At the foot of a lamp tower, pillars, lamp ends and the duct round the leads stand open between the robot's deck and the tower's foot plate. They need a neat cover that can be wiped.

Datum: tower axis; heights above the deck.
- Foot plate: radius 150 mm, top at 63 mm. The cover is lowered over the finished tower, whose widest part this is.
- The lit tubes start at the foot plate. Shade no more than 20 mm of them.
- Deck: holes for M5 screws from below at radius 183 mm, at 0°, 90°, 180° and 270°. Threaded lugs, 24 mm wide, reaching 11.5 mm outwards from the screws, are supplied for welding in. The tower holds 220 V: the deck is earthed, and bare under the lugs to earth the cover.
- An antenna lies across the deck at radius 203 mm: stay inside it.
- No loads but hands and cleaning; strong UV-C from above.
- 200 a year, to be painted white.

A round cover with a turned-in top is a spinner's job: one form, no press tool, and 200 a year is a fair run for it. DC01 sheet spins well, takes the welded lugs and can be coated afterwards. The lugs' undersides are masked from the paint, so that the deck earths the cover. 1.2 mm is enough for hands and cloths.

The opening has a radius of 151 mm, so it passes the foot plate with 1 mm all round and closes the view down to the lamp ends. The outside is at 196 mm. That leaves room for the lugs inside the wall at the 183 mm screw circle, and 7 mm to the antenna.

At 76 mm high, the top stands 13 mm above the foot plate. That hides the plate's edge and shades less than the 20 mm allowed. The outer edge is rounded to 4.5 mm, which spins easily and leaves no corner for dirt. No screw shows from outside.

CAD program (build123d, mm):

```python
"""Collar. z = 0 is its top, 76 above the deck."""

import math
from build123d import *

COLLAR_R, COLLAR_IN, COLLAR_H, COLLAR_T, SPUN_EDGE = 196, 151, 76, 1.2, 4.5


def rounded(corners):
    """A face from corners (x, y) or (x, y, radius)."""
    bends = []
    for before, corner, after in zip(corners[-1:] + corners[:-1], corners, corners[1:] + corners[:1]):
        at, radius = Vector(*corner[:2]), (*corner, 0)[2]
        back, on = ((Vector(*p[:2]) - at).normalized() for p in (before, after))
        half = math.radians(back.get_angle(on)) / 2
        leg = radius / math.tan(half)
        bends.append((at + back * leg, at + (back + on).normalized() * (radius / math.sin(half) - radius), at + on * leg))
    edges = []
    for (start, middle, end), following in zip(bends, bends[1:] + bends[:1]):
        if (end - start).length > 1e-6:
            edges.append(Edge.make_three_point_arc(start, middle, end))
        if (following[0] - end).length > 1e-6:
            edges.append(Edge.make_line(end, following[0]))
    return Face(Wire(edges))


radius = COLLAR_R
hole = COLLAR_IN
height = COLLAR_H
t = COLLAR_T

with BuildPart() as cup:
    with BuildSketch(Plane.XZ):
        add(rounded([(hole, 0), (radius, 0, SPUN_EDGE), (radius, -height), (radius - t, -height), (radius - t, -t, SPUN_EDGE - t), (hole, -t)]))
    revolve(axis=Axis.Z)

result = cup.part
```
